Carry the motion of two cams to a switch, 2.4 mm of travel against less than 10 N. A fitter must be able to choose whether both cams work it, or only one.

Datum: the cams' axis (z) where the line of travel (x) crosses it. The cams lie at z 4.5 to 6.3 and -4.5 to -6.3. At rest their fronts are at x = 4.8; each has a nose of radius 1.2, centred 6 mm from the axis. The upper nose sweeps from y = 4.8 to -2.2, the lower one the opposite way. A coil spring 13.1 mm across lies between the cams.

The housing offers a recess from x = 10.05 to 12.65, 18.2 across at its mouth and 17.6 at its floor, then an 8 mm bore to x = 27.45. Four slits, 90 degrees apart, 2.7 wide at the mouth and narrowing to 1.8, reach radius 6.4 and x = 17.75. The switch's rod waits at x = 27.85. Greased for life.

The noses push up to 7.3 mm off the line of travel, so tilting is the risk. I use the whole bore: a 7.85 shank runs in all 14.8 mm of it, and tilt alone would jam it only at a friction of 14.8 / (2 x 7.3) = 1.0. Acetal slides well on greased aluminium.

A flange 17.4 across and 1.8 thick sits clear of the coil spring and carries pads 3.25 high that reach past it to the cams. The pads are flat and square to the travel, so the rounded noses press along it and only friction acts sideways.

Three pads form a T. In the normal position two of them meet the cams. Turned a quarter either way, one cam finds no pad and swings free. A key 1.85 wide fits any of the four slits and holds the choice.

The shank is cored from the cam side to walls of nearly 2 mm, leaving a solid 2 mm tip for the rod. It is moulded on its side, so the shank needs no draft.

The part in FreeCAD (millimetres):

```python
"""Plunger. Its pads are square to its travel, so that the cams give it no side thrust. Pads, shank and key are greased at assembly."""

import math

import FreeCAD as App
import Part
from FreeCAD import Vector

CAM_BASE = 4.8
PAD_Z, PAD_W, FLANGE_X, FLANGE_D, SHANK_D, PLUNGER_TIP = 4.75, 1.5, 8.05, 17.4, 7.85, 27.85

X = Vector(1, 0, 0)

back = FLANGE_X + 1.8
flange = Part.makeCylinder(FLANGE_D / 2, back - FLANGE_X, Vector(FLANGE_X, 0, 0), X)
shank = Part.makeCylinder(SHANK_D / 2, PLUNGER_TIP - 0.3 - back, Vector(back, 0, 0), X)
tip = Part.makeCone(SHANK_D / 2, SHANK_D / 2 - 0.3, 0.3, Vector(PLUNGER_TIP - 0.3, 0, 0), X)
bore = Part.makeCone(2.2, 1.9, PLUNGER_TIP - 2 - FLANGE_X, Vector(FLANGE_X, 0, 0), X)

# three pads in a T: turned a quarter, it misses one cam
pad = Part.makeBox(FLANGE_X - CAM_BASE, 8.6, PAD_W, Vector(CAM_BASE, -3, PAD_Z))
pads = [pad.rotated(Vector(0, 0, 0), X, angle) for angle in (0, 90, 180)]

# key
key_length = 5.2
inset = key_length * math.tan(math.radians(0.6))
sections = []
for x, d in ((back, 0), (back + key_length, inset)):
    y, z = 2.4 / 2 - d, 1.85 / 2 - d
    sections.append(Part.makePolygon([
        Vector(x, 4.5 - y, -z), Vector(x, 4.5 + y, -z), Vector(x, 4.5 + y, z), Vector(x, 4.5 - y, z), Vector(x, 4.5 - y, -z)]))
key = Part.makeLoft(sections, True, True)

plunger = flange.multiFuse([shank, tip, key] + pads).cut(bore).removeSplitter()

result = plunger
Part.show(result)
```
